This piece is the soft face that a capo presses on the strings of a twelve-string guitar. It covers a straight metal bar, 4.8 mm wide along the strings and 4.2 mm deep, with 0.8 mm rounded edges. The bar is straight for 56 mm, then bends away. Its free end is chamfered.

The neck is up to 48 mm wide, and the fingerboard is anything from flat to a 400 mm radius. Strings of a pair differ in thickness, and all must be held down. The load is 50 N, spread over the strings.

Measured from the bar's centre line, the neck's space starts 5 mm below. The player's hand rests on top and plays close beside it, so stay within 11 mm along the strings. It must not creep off in use or stain lacquer, and it meets sweat daily. Quantity: 30,000 a year.

The section is the same all along, so I extrude it in EPDM rubber, which stands sweat and ageing, and cut it to 57 mm. That covers the 48 mm neck with some to spare at the free end. Staining of lacquer is to be tested.

The rubber goes where the strings are. A 400 mm radius drops 0.7 mm across the neck, and the pairs add their own steps, so there is 3 mm below the bore and under 2 mm above. The foot is flat, with only 0.5 mm corners, and the top is rounded at 4 mm for the hand. At 9 mm wide it leaves the fingers room.

Friction holds it. The bore is 4.5 x 3.9 mm, 0.3 mm under the bar each way. An extrusion scatters by about 0.2 mm, so even the widest bore still grips. Wet rubber will hold less, which needs a test.

The model, in CadQuery:

```python
"""Sleeve."""

import cadquery as cq

BAR_DEPTH, BAR_EDGE = 4.2, 0.8
BAR_WIDTH = 4.8
SLEEVE_LENGTH, SLEEVE_WIDTH = 57, 9
SLEEVE_ABOVE, SLEEVE_BELOW = 3.8, 5
SLEEVE_TOP_R, SLEEVE_FOOT_R = 4, 0.5
SLEEVE_STRETCH = 0.3  # bore under the bar: the widest extrusion still grips, and it is pushed on wet

bore = (
    cq.Workplane("YZ")
    .rect(BAR_WIDTH - SLEEVE_STRETCH, BAR_DEPTH - SLEEVE_STRETCH)
    .extrude(-SLEEVE_LENGTH)
    .edges("|X")
    .fillet(BAR_EDGE)
)

sleeve = (
    cq.Workplane("YZ")
    .center(0, (SLEEVE_ABOVE - SLEEVE_BELOW) / 2)
    .rect(SLEEVE_WIDTH, SLEEVE_BELOW + SLEEVE_ABOVE)
    .extrude(-SLEEVE_LENGTH)
    .edges("|X and >Z")
    .fillet(SLEEVE_TOP_R)
    .edges("|X and <Z")
    .fillet(SLEEVE_FOOT_R)
    .cut(bore)
)

result = sleeve
```
